A small indoor guided vehicle needs a cover for the left half of its lower body, whose plan is 716 × 452 mm with 65 mm corners and slightly bowed ends. Measured from the body's centre at floor level, x rearward and y to the right, the chassis has M4 threads at x = ±90 on the side and y = −76 on both ends; each bumper rail needs an M4 thread at x = ±300, y = −220, all 42 mm high, and may press there with 110 N; a lead's plug, 11 mm across, passes the front end at y = −46, 54 mm high; and a charging block 114 mm wide fills the front centre from 84 to 202 mm. The shell above ends 0.5 mm over a nominal line at 219 mm in front and 103 mm behind, sloping from x = −8 to 138, with a strip outside that hangs 14 mm below that line, and the cover must come off with the shell in place, 100 a year.

The cover has to slip out from behind the strip, so it must drop by about 14 mm before it moves sideways. I end it 25 mm above the floor, which leaves room for that.

It is 1.5 mm DC01, laser-cut flat and rolled to the plan, 0.5 mm inside the shell's outline. The upper edge follows the step 0.5 mm below its nominal line, which leaves 1 mm to the shell. Half of the charging block's cut-out is in this piece, with 1 mm of clearance. It is open at the top, so the block does not catch when the skirt drops.

Four 4.5 mm holes meet the chassis threads. Sheet this thin cannot hold an M4 thread, so the two corner holes are 5.4 mm and take clinch nuts for the bumper rails. A 12 mm hole in front passes the plug; its twin at the rear is used when the same blank is rolled the other way, for the right half. Long cut edges are broken by 0.2 mm, because hands hold them during removal.

The model, in CadQuery:

```python
"""Left skirt. Unscrewed, it drops out from behind the seam trim and comes off sideways."""

from math import asin, cos, radians, sin
import cadquery as cq

THIN = 1.5
CLEAR = {3: 3.4, 4: 4.5, 5: 5.5, 6: 6.6, 8: 9}
CLINCH = {3: (4.2, 6.3, 1.5), 4: (5.4, 7.9, 2), 6: (8.7, 11, 4)}  # self-clinching nuts: hole, body and height
CLINCH_HOLE = {m: sizes[0] for m, sizes in CLINCH.items()}
EDGE_BREAK, SHORT_EDGE = 0.2, 15  # the large sheets that a hand meets are brushed to this chamfer before welding and coating, but for short edges in notches
BOTH = (-1, 1)
BODY = (358, 226, 65)  # half length, half width, corner radius
BOW_ANGLE, BOW_FLAT = 12, 12  # half the sweep of a bowed end; the flat between bow and corner
CLEARANCE = 25
SKIRT_INSET, SKIRT_GAP = 0.5, 1
SEAM_FRONT_Z, SEAM_REAR_Z, SEAM_X = 219, 103, (-8, 138)
CONTACT_W = 114
CONTACT_H = 118
CONTACT_R = 4
CONTACT_Z = 143
TAB_X = 90
TAB_Y = 76
TAB_Z = 42
CORNER_SCREW = 67
STRIP_Z = 54
LEAD_Y = 46


def bow_radius(size):
    half_l, half_w, corner = size
    a = radians(BOW_ANGLE)
    return (half_w - BOW_FLAT * cos(a) - corner * (1 - sin(a))) / sin(a)


def corner_centre(size):
    half_l, half_w, corner = size
    a, bow = radians(BOW_ANGLE), bow_radius(size)
    return half_l - bow * (1 - cos(a)) - BOW_FLAT * sin(a) - corner * cos(a), half_w - corner


def half_plan(size, inset=0):
    """The left half of a plan with straight sides, round corners and bowed ends."""
    (half_l, half_w, corner), r = size, bow_radius(size)
    cx, cy = corner_centre(size)
    a = radians(BOW_ANGLE)
    start = asin(SKIRT_GAP / 2 / (r - inset))

    def bow(end, angle):
        return end * (half_l - r + (r - inset) * cos(angle)), -(r - inset) * sin(angle)

    def turn(end, angle):
        return end * (cx + (corner - inset) * cos(angle)), -cy - (corner - inset) * sin(angle)

    middle = (a + radians(90)) / 2
    return (
        cq.Workplane("XY", origin=(0, 0, CLEARANCE))
        .moveTo(*bow(1, start))
        .threePointArc(bow(1, (start + a) / 2), bow(1, a))
        .lineTo(*turn(1, a))
        .threePointArc(turn(1, middle), (cx, inset - half_w))
        .lineTo(-cx, inset - half_w)
        .threePointArc(turn(-1, middle), turn(-1, a))
        .lineTo(*bow(-1, a))
        .threePointArc(bow(-1, (start + a) / 2), bow(-1, start))
        .close()
    )


def above_seam(shift):
    """All that lies above the stepped seam of skirt and shell."""
    far = 2 * BODY[0]
    return (
        cq.Workplane("XZ")
        .polyline([(-far, SEAM_FRONT_Z + shift), (SEAM_X[0], SEAM_FRONT_Z + shift), (SEAM_X[1], SEAM_REAR_Z + shift),
                   (far, SEAM_REAR_Z + shift), (far, far), (-far, far)])
        .close()
        .extrude(2 * BODY[1], both=True)
    )


def on_bow(end, y, z, inset=0):
    """A place on the front (end -1) or rear bow of the body, its z axis pointing outward and its y axis up."""
    r = bow_radius(BODY)
    a = asin(y / r)
    return cq.Plane((end * (BODY[0] - r + (r - inset) * cos(a)), (r - inset) * sin(a), z),
                    (-sin(a), end * cos(a), 0), (end * cos(a), sin(a), 0))


def on_corner(end, angle, z, inset=0):
    """A place on the front (end -1) or rear left corner of the body, its z axis pointing outward."""
    (x, y), a = corner_centre(BODY), radians(angle)
    out = cq.Vector(end * cos(a), -sin(a), 0)
    return cq.Plane(cq.Vector(end * x, -y, z) + out * (BODY[2] - inset), (-out.y, out.x, 0), out)


def on_side(x, z, y):
    """A place on a left wall, its z axis pointing outward and its y axis up."""
    return cq.Plane((x, -y, z), (1, 0, 0), (0, -1, 0))


def drill(sheet, places, d, depth=12):
    """Holes through the wall at each place."""
    for place in places:
        sheet = sheet.cut(cq.Workplane(place).circle(d / 2).extrude(depth / 2, both=True))
    return sheet


skirt = half_plan(BODY, SKIRT_INSET).extrude(SEAM_FRONT_Z)
skirt = skirt.cut(half_plan(BODY, SKIRT_INSET + THIN).extrude(SEAM_FRONT_Z))
skirt = skirt.cut(above_seam(-0.5))

contact = (
    cq.Workplane("XY", origin=(-BODY[0], 0, CONTACT_Z + CONTACT_H / 2))
    .box(20, CONTACT_W + 2, 2 * CONTACT_H + 2)
    .edges("|X")
    .fillet(CONTACT_R + 1)
)
skirt = skirt.cut(contact)

# the cut edges on both skins, without the upright lines where bows, flats, corners and side meet
rims = cq.selectors.StringSyntaxSelector("not |Z") + cq.selectors.BoxSelector(
    (-2 * BODY[0], -CONTACT_W, 0), (2 * BODY[0], CONTACT_W, 2 * SEAM_FRONT_Z)
)
skirt = skirt.edges(rims).filter(lambda edge: edge.Length() > SHORT_EDGE).chamfer(EDGE_BREAK)

# where the skirt is screwed to the chassis: two on the side, then two on the bows
skirt = drill(
    skirt,
    [on_side(e * TAB_X, TAB_Z, BODY[1] - SKIRT_INSET) for e in BOTH] + [on_bow(e, -TAB_Y, TAB_Z, SKIRT_INSET) for e in BOTH],
    CLEAR[4],
)
skirt = drill(skirt, [on_corner(e, CORNER_SCREW, TAB_Z, SKIRT_INSET) for e in BOTH], CLINCH_HOLE[4])  # behind the bumpers
skirt = drill(skirt, [on_bow(e, -LEAD_Y, STRIP_Z) for e in BOTH], 12)  # passes the plug of a switch strip

result = skirt
```
